A robot arm stands on top of a welded steel cabinet, and this part joins the two. From the arm's turning axis, the arm's foot (350 square) has four M16 bolts on a 270 square and two 10 mm dowels at (161, −95) and (−161, 95). Underneath, two box beams 50 wide run at y = ±90 from x = −155 to 155. Four thin roof sheets lie round the foot and slope away outside; on each side their M5 screws stand 188 from the axis, at 0 and ±150 along it. The arm tips the joint with up to 1,400 N m in any direction. The room is full of plaster dust, and 20 are needed a year.

The foot needs a flat, stiff seat with threads in it, so that its bolts go in from above and nobody has to hold nuts inside the cabinet. A laser-cut S235 plate, 420 square and 20 thick when finished, is welded to the beams and powder-coated with the frame. Left as cut, it would give no flat seat: welding can pull it some tenths out of true, and powder would add up to 0.1 under the foot and in the holes. So it is cut from 25 plate and, once the frame is welded and before the holes are drilled, milled on top to 20 and flat within 0.2; the foot's 350 square, the threads and the dowel holes are masked from the powder. A film of oil keeps the bare seat from rusting.

Tipping over a corner pulls hardest, on one bolt: 1,400 / 0.38 = 3.7 kN. It stands 20 outside the beam, so the plate bends with 3.7 kN × 20 mm = 74 N m. Even over a strip only 60 wide that is under 20 MPa. Threads set the thickness instead: 20 gives an M16 more than one diameter of grip, and takes dowel holes 12 deep that don't break through.

The M16 threads and the reamed holes are drilled in a jig, as a laser-cut edge can't locate an arm. The twelve M5 roof threads are blind, 10 deep. The plate's edge lies 22 outside them, where the roof sheets bend down. There is a 100 hole in the middle.

The part in CadQuery (millimetres):

```python
"""Arm plate."""

import cadquery as cq

PITCH = {3: 0.5, 4: 0.7, 5: 0.8, 6: 1, 8: 1.25, 10: 1.5, 12: 1.75, 16: 2}
TAP_DRILL = {3: 2.5, 4: 3.3, 5: 4.2, 6: 5, 8: 6.8, 10: 8.5, 12: 10.2, 16: 14}
FOOT_BOLTS = 270
ARM_PLATE = 420
ARM_PLATE_THICK = 20                  # finished: cut from 25 plate, and milled on top once the frame is welded


def grid(width, height, x=0, y=0):
    return [(x + u * width / 2, y + v * height / 2) for u, v in ((1, 1), (-1, 1), (-1, -1), (1, -1))]


def blind_holes(spots, d, depth, drill, deep):
    """Blind holes into the top face, finished to d and depth over a deeper drilled pilot with a conical tip."""
    cutter = (
        cq.Workplane("XZ")
        .polyline([
            (0, 0),
            (d / 2, 0),
            (d / 2, -depth),
            (drill / 2, -depth),
            (drill / 2, -deep),
            (0, -deep - 0.182 * drill),
        ])
        .close()
        .revolve(360, (0, 0), (0, 1))
        .val()
    )
    return cq.Workplane("XY").pushPoints(spots).eachpoint(lambda loc: cutter.moved(loc))


FOOT_DOWELS = [(161, -95), (-161, 95)]
ROOF_SPOTS = [*grid(376, 300), *grid(300, 376), (188, 0), (0, 188), (-188, 0), (0, -188)]

plate = (
    cq.Workplane("XY")
    .box(ARM_PLATE, ARM_PLATE, ARM_PLATE_THICK, centered=(True, True, False))
    .translate((0, 0, -ARM_PLATE_THICK))
    .edges("|Z")
    .fillet(12)
)

openings = (
    cq.Workplane("XY", origin=(0, 0, -ARM_PLATE_THICK))
    .circle(100 / 2)
    .pushPoints(grid(FOOT_BOLTS, FOOT_BOLTS))
    .circle(16 / 2)
    .extrude(ARM_PLATE_THICK)
)

result = (
    plate
    .cut(openings)
    .cut(blind_holes(FOOT_DOWELS, 10, 12, 10 - 0.2, 12 + 0.5))
    .cut(blind_holes(ROOF_SPOTS, 5, 10, TAP_DRILL[5], 10 + 3 * PITCH[5]))
)
```
